- 12,000 a year, one per tool.
- Hinge pin for the two sheet-steel handles of a hand cutter, and hanger for their return spring.
- Measured from the outer face of the front ear, the stack is 13.9 mm deep: four ears of 1.5 mm, two from each handle. The outer pair belongs to one handle, the inner pair to the other.
- Holes: 5.0 mm in the first three ears, 4.3 mm in the rearmost.
- A spring coil of 8.3 mm inside diameter sits between the inner ears.
- Each handle swings 27°. The joint must turn freely after assembly, with no adjustment.
- Worst load: 1,110 N across the pin, shared by front and rear.
- Fingers rub over both ends; sweat and a film of oil.

Setting a plain rivet would squeeze all four ears together and lock the hinge. This one has a shoulder instead. The 4.95 mm shank runs 12.4 mm from under the head to the inner face of the rearmost ear. Only a 4.3 mm tenon passes through that ear and is spun over, so the setting force clamps one sheet and the other handle stays free.

The weakest section is the tenon: 555 N on 14.5 mm² is 38 MPa in shear. Strength therefore doesn't call for hardening, and the steel can stay soft enough to spin. I use 23MnB4, cold headed from wire and nickel-plated against sweat.

The front head is a low dome, 7 mm across and 1.5 mm high. The spun head is 6.1 mm across and 1.3 mm high. Both are rounded for the fingers. The shank's 0.05 mm of play leaves room for oil.

The model, in CadQuery:

```python
"""Centre rivet."""

import cadquery as cq

TAIL_T = 7.5
SHEET, SIDE_PLAY = 1.5, 0.1
FRONT_W = TAIL_T + 2 * (SIDE_PLAY + SHEET)
JOGGLE = SHEET + SIDE_PLAY
CENTRE_HOLE = 5
RIVET_PLAY = 0.05
RIVET_STEP = 0.7  # a tenon's hole is so much smaller
DOME_D, DOME_H, DOME_RIM = 7, 1.5, 0.5
SET_LAP, SET_H = 0.9, 1.3  # head spun on the back
EARS_W = FRONT_W + 2 * JOGGLE
hole = CENTRE_HOLE
grip = EARS_W

shank, tenon = (hole - RIVET_PLAY) / 2, (hole - RIVET_STEP) / 2
rim = (tenon + SET_LAP, -grip - DOME_RIM)


def cap_radius(r, h):
    """Radius of the sphere whose cap has rim radius r and height h."""
    return (r**2 + h**2) / (2 * h)


result = (
    cq.Workplane("XZ")
    .moveTo(0, DOME_H)
    .radiusArc((DOME_D / 2, DOME_RIM), cap_radius(DOME_D / 2, DOME_H - DOME_RIM))
    .lineTo(DOME_D / 2, 0)
    .lineTo(shank, 0)
    .lineTo(shank, SHEET - grip)
    .lineTo(tenon, SHEET - grip)
    .lineTo(tenon, -grip)
    .lineTo(tenon + SET_LAP, -grip)
    .lineTo(*rim)
    .radiusArc((0, -grip - SET_H), cap_radius(tenon + SET_LAP, SET_H - DOME_RIM))
    .close()
    .revolve(360, (0, 0, 0), (0, 1, 0))
)
```
